This is the lower half of a skimmer's floating base. It closes the dirt room and stands on the ground when carried. The skimmer works turned over, with this half uppermost. Measurements are in mm from ground level under the middle.

1. The upper half meets it at z = 29, rising to 55 midway along the outer sides. Screw bosses 7.6 across end at z = 84 at (±138.5, ±159) and at z = 33 at (±196, ±159).
2. Two inlet flaps hang on 4 mm stubs at y = ±132.2, z = 73.5. They are 187.4 wide at the hinge, 186 at the free edge, and reach down to z = 11. Pads on the upper half close their hinges from above at z = 75.8.
3. Two hand grips lie at x = 94 to 145. Each has three bosses ending at z = 17, at (137, 0) and (109, ±79), mirrored. Each grip is pulled away with 75 N, and fingers need room beside it.
4. A mesh vent panel, 110 × 200, covers the middle from below at z = 6.5. Four 2.9 mm screws hold it, at (±20, ±48).
5. Four corner bumpers need holding at the seam. Each has two T-shaped tabs, one at x = ±181 in the end wall and one at y = ±189 in the side wall.
6. Pool water, sun; 50,000 yearly.

PP suits a large part that must not weigh the skimmer down. It must be a UV-stabilised grade, because plain PP turns brittle in the sun. It is injection moulded with 3 mm walls, and every pocket opens up or down so that the mould needs no slides.

Eight hollow towers, 10 mm wide at the mouth, take the screws from below up to the bosses. Tapered cups on top centre each boss.

Cheeks at x = ±95.1 carry the flaps in slots 4.4 mm wide and open at the top, so the flaps drop straight in. The upper half's pads then close the slots 0.3 mm above the stubs, which keeps the flaps in when the skimmer is turned over. The sill rises to z = 14.5 and overlaps each flap's lower edge by 3.5 mm.

The grips' screws go in from above. Their heads bear on the inside of the floor, so the 75 N pull clamps on plastic and does not rely on threads in this part. Finger pockets 60 × 144 mm rise to z = 32 beside the grips.

Four windows of 92 × 30 mm open the floor to the vent. Notches 4.4 mm wide at the seam take the bumpers' tabs. The ends of the keels form four feet, 4 mm lower than the soles between them.

CAD program (CadQuery, mm):

```python
"""Bottom."""

from math import radians, sin, sqrt, tan
import cadquery as cq

BASE_WALL = 3
DRAFT, RIB_DRAFT = 1, 0.6
PILOT, CLEAR, BOSS = 2.3, 3.3, 6.6  # for 2.9 mm screws in plastic
BIG_CLEAR = 4
BIG_BOSS = 7.6
PONTOON_X, PONTOON_HALF, PONTOON_LEAN, PONTOON_EDGE = 181.5, 32, 2.3, 8
PONTOON_END = 209.4
SEAM_Z, SEAM_CREST, SEAM_REACH = 29, 55, 178
DUCT_BOSS_Z = 33
SEAM_LUGS, SEAM_LUG_X, SEAM_LAP = (22, 72, 122), 204.8, 5
KEEL_SLOTS, KEEL_SLOT_L = (59, 175), 49
ROOF_Z = 77
MOUTH_HALF, MOUTH_Y, SILL_Y, SILL_Z = 91, 139, 136.2, 14.5
FUNNEL_SLOPE = 0.74
LIP_Y, LIP_CORNER, LIP_Z = 206, 186, 6.5
PAN_Z, KEEL_Z, FOOT_RAMP = 6.5, 4, (115, 146)
BASE_SCREW_Y, INNER_SCREW_X, OUTER_SCREW_X = 159, 138.5, 196
TOWER_BORE, INNER_TOWER_TOP = 10, 84
BUMPER_TABS, TAB_Z, TAB_W = (181, 189), 19, 4.4  # on the front and on the side
FLAP_Y = 132.2
FLAP_Z = 73.5
FLAP_HALF = 93
FLAP_DROP = 62.5
STUB_D = 4
CHEEK_X, CHEEK_TOP = FLAP_HALF + 2.1, FLAP_Z + STUB_D / 2 + 0.3  # pads under the upper half's roof bear on the cheeks, so their slots alone set the hinge's play
GRIP_BEAM = (109, 79)
GRIP_HEEL = (137, 0)
GRIP_BOSS_TOP = 17
GRIP_SCREWS = [GRIP_HEEL, *((GRIP_BEAM[0], s * GRIP_BEAM[1]) for s in (1, -1))]
POCKET_X, POCKET_HALF, POCKET_TOP, POCKET_LABEL = (66, 126), 72, 32, (30, 73)
PANEL_W, PANEL_L, PANEL_WINDOW, PANEL_PITCH, PANEL_SCREW = 110, 200, (92, 30), 48, (20, 48)
PANEL_SLOT, PANEL_END_SLOT, PANEL_RIB = 14, 19, 34
SIDES = (1, -1)
FAR = 300


def outline(corners, plane, z):
    """A closed outline through corners (x, y) or (x, y, radius)."""
    points, ends = [cq.Vector(*c[:2]) for c in corners], []
    for i, p in enumerate(points):
        r = corners[i][2] if len(corners[i]) > 2 else 0
        a, b = (points[i - 1] - p).normalized(), (points[(i + 1) % len(points)] - p).normalized()
        half = a.getAngle(b) / 2
        ends.append((p + a * (r / tan(half)), p + (a + b).normalized() * (r / sin(half) - r), p + b * (r / tan(half))) if r else (p,))
    path = cq.Workplane(plane).workplane(offset=z).moveTo(ends[0][0].x, ends[0][0].y)
    for i, corner in enumerate(ends):
        if i:
            path = path.lineTo(corner[0].x, corner[0].y)
        if len(corner) > 1:
            path = path.threePointArc(corner[1], corner[2])
    return path.close()


def inset(corners, by):
    """The corners of an outline that lies further in."""
    points, moved = [cq.Vector(*c[:2]) for c in corners], []
    hand = 1 if sum(p.cross(q).z for p, q in zip(points, points[1:] + points[:1])) > 0 else -1
    for i, p in enumerate(points):
        a, b = (p - points[i - 1]).normalized(), (points[(i + 1) % len(points)] - p).normalized()
        q = p + cq.Vector(-a.y - b.y, a.x + b.x) * (hand * by / (1 + a.dot(b)))
        r = corners[i][2] if len(corners[i]) > 2 else 0
        moved.append((q.x, q.y, r and max(r - by * (1 if hand * a.cross(b).z > 0 else -1), 0.3)))
    return moved


def rect(w, l, r=0, at=(0, 0)):
    return [(at[0] + sx * w / 2, at[1] + sy * l / 2, r) for sx, sy in ((-1, -1), (1, -1), (1, 1), (-1, 1))]


def span(x0, x1, y0, y1, r=0):
    return rect(abs(x1 - x0), abs(y1 - y0), r, ((x0 + x1) / 2, (y0 + y1) / 2))


def mirrored(half):
    """The corners of an outline that is symmetric about its second axis."""
    return half + [(-c[0], *c[1:]) for c in half[::-1] if c[0]]


def prism(corners, z0, z1, draft=0, plane="XY"):
    """The outline at z0, carried to z1 and leaning in on the way by the draft."""
    start = outline(corners, plane, z0)
    if not draft:
        return start.extrude(z1 - z0).val()
    end = outline(inset(corners, abs(z1 - z0) * tan(radians(draft))), plane, z1)
    return cq.Solid.makeLoft([start.val(), end.val()], True)


def post(d, z0, z1, at=(0, 0), draft=0):
    """A round boss or hole of diameter d at z0, narrowing toward z1 by the draft."""
    foot, way = cq.Vector(*at, z0), cq.Vector(0, 0, 1 if z1 > z0 else -1)
    high = abs(z1 - z0)
    if draft:
        return cq.Solid.makeCone(d / 2, d / 2 - high * tan(radians(draft)), high, foot, way)
    return cq.Solid.makeCylinder(d / 2, high, foot, way)


def pilot(d, z0, z1, at):
    """The hole that a screw cuts its thread in, drawn from its mouth at z0."""
    return post(d + 0.1, z0, z1, at, RIB_DRAFT)


def rib(a, b, thick, z0, z1, draft=RIB_DRAFT):
    """A wall from a to b, this thick at its free edge z0 and growing toward its root z1."""
    a, b = cq.Vector(*a), cq.Vector(*b)
    run = (b - a).normalized()
    side = cq.Vector(-run.y, run.x) * (thick / 2)
    return prism([(p.x, p.y) for p in (a - side, b - side, b + side, a + side)], z0, z1, -draft)


def slab(z0, z1):
    return prism(rect(2 * FAR, 2 * FAR), z0, z1)


def across(profile, x0=-FAR, x1=FAR):
    """The profile (y, z) carried along X."""
    return prism(profile, x0, x1, plane="YZ")


def along(profile, y0=-FAR, y1=FAR):
    """The profile (x, z) carried along Y."""
    return prism(profile, -y1, -y0, plane="XZ")


def left_right(*solids):
    return [*solids, *(s.mirror("YZ") for s in solids)]


def fore_aft(*solids):
    return [*solids, *(s.mirror("XZ") for s in solids)]


def four(*solids):
    return left_right(*fore_aft(*solids))


def quad(x, y):
    return [(sx * x, sy * y) for sx in SIDES for sy in SIDES]


def edges_between(shape, first, second):
    """The edges where a face of the first kind meets one of the second."""
    others = [e for f in shape.Faces() if second(f) for e in f.Edges()]
    return [e for f in shape.Faces() if first(f) for e in f.Edges() if any(e.isSame(o) for o in others)]


def funnel_y(x):
    return MOUTH_Y + (x - MOUTH_HALF) * FUNNEL_SLOPE


def seam_z(y):
    rise = SEAM_CREST - SEAM_Z
    r = (SEAM_REACH**2 + rise**2) / (2 * rise)
    return SEAM_CREST - r + sqrt(r * r - y * y)


def hull_wall(y):
    return PONTOON_X + PONTOON_HALF - BASE_WALL - (seam_z(y) - SEAM_Z) * tan(radians(PONTOON_LEAN))


def seam_lug(y, wall):
    """A rib on one side wall that reaches past the seam behind the other, whose inner face lies at x = wall."""
    z, tip = seam_z(y), seam_z(y) + SEAM_LAP
    skin = PONTOON_X + PONTOON_HALF - BASE_WALL + 0.8
    side = [(SEAM_LUG_X - 5, tip), (wall - 2.2, tip), (wall - 0.3, z + 2), (wall - 0.2, z - 0.5), (skin, z - 0.5), (skin, 0), (SEAM_LUG_X - 5, 0)]
    return along(side).intersect(rib((SEAM_LUG_X + 0.6, y), (skin + 2, y), 1.6, tip, 0))


def seam_arch():
    """What the arched seam takes from the hull's side and gives to the bottom's."""
    return (
        cq.Workplane("YZ", origin=(PONTOON_X + 20, 0, 0))
        .moveTo(-SEAM_REACH, SEAM_Z)
        .threePointArc((0, SEAM_CREST), (SEAM_REACH, SEAM_Z))
        .lineTo(SEAM_REACH, SEAM_Z - 5)
        .lineTo(-SEAM_REACH, SEAM_Z - 5)
        .close()
        .extrude(FAR)
        .val()
    )


def keel_sole(y):
    return KEEL_Z if y < FOOT_RAMP[0] else 0


def louvres(places, length):
    """Slits with a ramp before them, in the soles of the keels."""
    cuts = []
    x0, x1 = PONTOON_X - length / 2, PONTOON_X + length / 2
    for y in places:
        z = keel_sole(y)
        cuts.append(prism(span(x0, x1, y, y + 3), z - 3, z + 6))
        cuts.append(across([(y + 1, z + 1.9), (y + 15, z - 0.6), (y + 1, z - 3)], x0, x1))
    return four(*cuts)


def keel(t):
    """The lower part of the right pontoon."""
    sole = mirrored([(FAR, 80), (FAR, 0), (FOOT_RAMP[1], 0, 40), (FOOT_RAMP[0], KEEL_Z, 40)])
    plan = rect(2 * (PONTOON_HALF - 0.5 - t), 2 * (PONTOON_END - t), PONTOON_EDGE - t, (PONTOON_X, 0))
    rise = SEAM_CREST + 2 - SEAM_Z
    body = prism(inset(plan, -rise * tan(radians(RIB_DRAFT))), SEAM_Z + rise, -1, RIB_DRAFT)
    body = body.intersect(across(inset(sole, t))).clean().Solids()[0]
    rim = edges_between(body, lambda f: f.normalAt().z < -0.9, lambda f: abs(f.normalAt().z) < 0.1)
    return body.fillet(5 - t, rim)


def above_sole(t):
    return across(inset(mirrored([(FAR, 80), (FAR, 5), (133, 5), (131, 3.5), (125, 3.5), (120, PAN_Z)]), t))


def pan(t):
    """The floor between the pontoons, with the walls that funnel the water to the mouths."""
    x, neck = PONTOON_X - PONTOON_HALF + BASE_WALL + 0.9, MOUTH_HALF - (MOUTH_Y - SILL_Y) / FUNNEL_SLOPE
    plan = inset(mirrored([(neck, -SILL_Y), (x, -funnel_y(x)), (x, funnel_y(x)), (neck, SILL_Y)]), t)
    if t:
        walls = prism(plan, SEAM_Z, 0, RIB_DRAFT)
    else:
        walls = prism(plan, 11, SEAM_Z, RIB_DRAFT).fuse(prism(plan, 11, 0, 15))
    return walls.intersect(above_sole(t))


def lip_layer(down, thick):
    """The sloping plate before a mouth, as a layer this far under its top."""
    fall = (SILL_Z - LIP_Z) / (LIP_Y - MOUTH_Y)
    top = [(SILL_Y - 1, SILL_Z - down), (MOUTH_Y, SILL_Z - down), (LIP_Y + 5, LIP_Z - 5 * fall - down)]
    return across(top + [(y, z - thick) for y, z in top[::-1]])


def lip_plan():
    x = PONTOON_X - PONTOON_HALF + 1.5
    return (
        cq.Workplane("XY")
        .moveTo(x, LIP_CORNER)
        .threePointArc((0, LIP_Y), (-x, LIP_CORNER))
        .lineTo(-x, funnel_y(x) - 1.8)
        .lineTo(-MOUTH_HALF + 2, SILL_Y - 0.5)
        .lineTo(MOUTH_HALF - 2, SILL_Y - 0.5)
        .lineTo(x, funnel_y(x) - 1.8)
        .close()
        .extrude(SEAM_Z)
        .val()
    )


def finger_pocket(t):
    return prism(inset(span(*POCKET_X, -POCKET_HALF, POCKET_HALF, 14), -t), PAN_Z - 1 + t, POCKET_TOP + t, 4)


TOWERS = [(at, INNER_TOWER_TOP) for at in quad(INNER_SCREW_X, BASE_SCREW_Y)] + [(at, DUCT_BOSS_Z) for at in quad(OUTER_SCREW_X, BASE_SCREW_Y)]


def hollows(t):
    """What stands up into the bottom from below: finger pockets, screw towers and the sockets of the grips."""
    towers = [post(TOWER_BORE + 1.5 * t, (6 if top == INNER_TOWER_TOP else 1) if t else -1, top - BASE_WALL + t, at, RIB_DRAFT) for at, top in TOWERS]
    wide, (x, y) = BOSS + 1 + 1.5 * t, GRIP_BEAM
    sockets = [prism(plan, PAN_Z - 1 + t, GRIP_BOSS_TOP + t, DRAFT) for plan in (rect(wide, 2 * y + wide, wide / 2 - 0.2, (x, 0)), rect(wide, wide, wide / 2 - 0.2, GRIP_HEEL))]
    return towers + left_right(finger_pocket(t), *sockets)


def panel_rim():
    """The rim round the vent panel, with its slots, and the ribs that tie its ends to the floor."""
    x, y = PANEL_W / 2 + 2.75, PANEL_L / 2 + 2.75
    rim = prism(rect(PANEL_W + 9, PANEL_L + 9, 14.5), PAN_Z + 1, PAN_Z - 3, DRAFT).cut(prism(rect(PANEL_W + 2, PANEL_L + 2, 11), PAN_Z + 2, 0, -DRAFT))
    slots = [rect(1.2, PANEL_SLOT, at=(x, k * PANEL_PITCH)) for k in (0.5, 1.5)] + [rect(PANEL_SLOT, 1.2, at=(PANEL_END_SLOT, y))]
    ribs = four(across([(y + 1, PAN_Z + 1), (y + 1, PAN_Z - 2.5), (y + 6, PAN_Z + 1)], PANEL_RIB - 0.6, PANEL_RIB + 0.6))
    return rim.fuse(*ribs).cut(*four(*(prism(slot, PAN_Z - 1.5, 0) for slot in slots)))


def panel_windows(z0, z1):
    return [prism(rect(*PANEL_WINDOW, 5, (0, (k - 1.5) * PANEL_PITCH)), z0, z1) for k in range(4)]


def tab_notches():
    front = rect(TAB_W, 12, at=(BUMPER_TABS[0], PONTOON_END))
    side = rect(12, TAB_W, at=(PONTOON_X + PONTOON_HALF, BUMPER_TABS[1]))
    return four(*(prism(plan, TAB_Z, SEAM_Z + 1, -DRAFT) for plan in (front, side)))


def make_bottom():
    floor = PAN_Z + BASE_WALL
    right, left = left_right(keel(0))
    bottom = right.fuse(left, pan(0), *fore_aft(lip_plan().intersect(lip_layer(0, BASE_WALL)))).clean()
    bottom = bottom.cut(*left_right(keel(BASE_WALL)), pan(BASE_WALL)).clean()
    bottom = bottom.cut(slab(SEAM_Z, FAR).cut(*left_right(seam_arch()))).clean()
    bottom = bottom.cut(*fore_aft(prism(span(-MOUTH_HALF, MOUTH_HALF, SILL_Y - 4, MOUTH_Y + 2), SILL_Z, SEAM_Z + 1, -DRAFT))).clean()
    bottom = bottom.fuse(*hollows(BASE_WALL)).clean()
    bottom = bottom.fuse(*(post(BOSS, floor + 7, floor - 1, at, -DRAFT) for at in quad(*PANEL_SCREW))).clean()
    bottom = bottom.fuse(panel_rim()).clean()
    # the cheeks that the flaps swing between
    cheek = rib((CHEEK_X, FLAP_Y - FLAP_DROP), (CHEEK_X, FLAP_Y + 4.2), 2, CHEEK_TOP, 0)
    bottom = bottom.fuse(*four(cheek.intersect(above_sole(1)))).clean()
    bottom = bottom.fuse(*four(rib((CHEEK_X, FLAP_Y), (CHEEK_X, MOUTH_Y + 0.5), 2.5, SEAM_Z, 7.5))).clean()
    bottom = bottom.fuse(*four(rib((FLAP_HALF + 2.5, FLAP_Y - 4.2), (FLAP_HALF + 8, FLAP_Y - 4.2), 1.4, FLAP_Z - 8, 6))).clean()
    room = keel(BASE_WALL / 2).fuse(slab(SEAM_Z, FAR))
    bottom = bottom.fuse(*four(*(seam_lug(y, hull_wall(y)).intersect(room) for y in SEAM_LUGS))).clean()
    # cups that centre the bosses
    cups = [post(TOWER_BORE + 2.4, top - 1, top + 2.5, at, DRAFT).cut(post(BIG_BOSS + 0.3, top, top + 2.5, at, -20)) for at, top in TOWERS]
    bottom = bottom.fuse(*cups).clean()
    bottom = bottom.cut(*hollows(0)).clean()
    bottom = bottom.cut(*left_right(prism(rect(*POCKET_LABEL, 2, (sum(POCKET_X) / 2, 0)), POCKET_TOP - 1, POCKET_TOP + 0.5))).clean()
    bottom = bottom.cut(*(post(BIG_CLEAR, top - 4, top + 1, at) for at, top in TOWERS)).clean()
    bottom = bottom.cut(*left_right(*(post(CLEAR, GRIP_BOSS_TOP - 1, GRIP_BOSS_TOP + 4, at) for at in GRIP_SCREWS))).clean()
    bottom = bottom.cut(*(pilot(PILOT, PAN_Z - 1, floor + 5.5, at) for at in quad(*PANEL_SCREW))).clean()
    slot = mirrored([(STUB_D / 2 + 0.2, FLAP_Z - STUB_D / 2, 2), (STUB_D / 2 + 0.35, ROOF_Z + 1)])
    bottom = bottom.cut(*fore_aft(across(slot).translate(cq.Vector(0, FLAP_Y, 0)))).clean()
    bottom = bottom.cut(*panel_windows(PAN_Z - 1, floor + 1), *tab_notches()).clean()
    bottom = bottom.cut(*louvres(KEEL_SLOTS, KEEL_SLOT_L)).clean()
    return cq.Workplane(obj=bottom)


result = make_bottom()
```
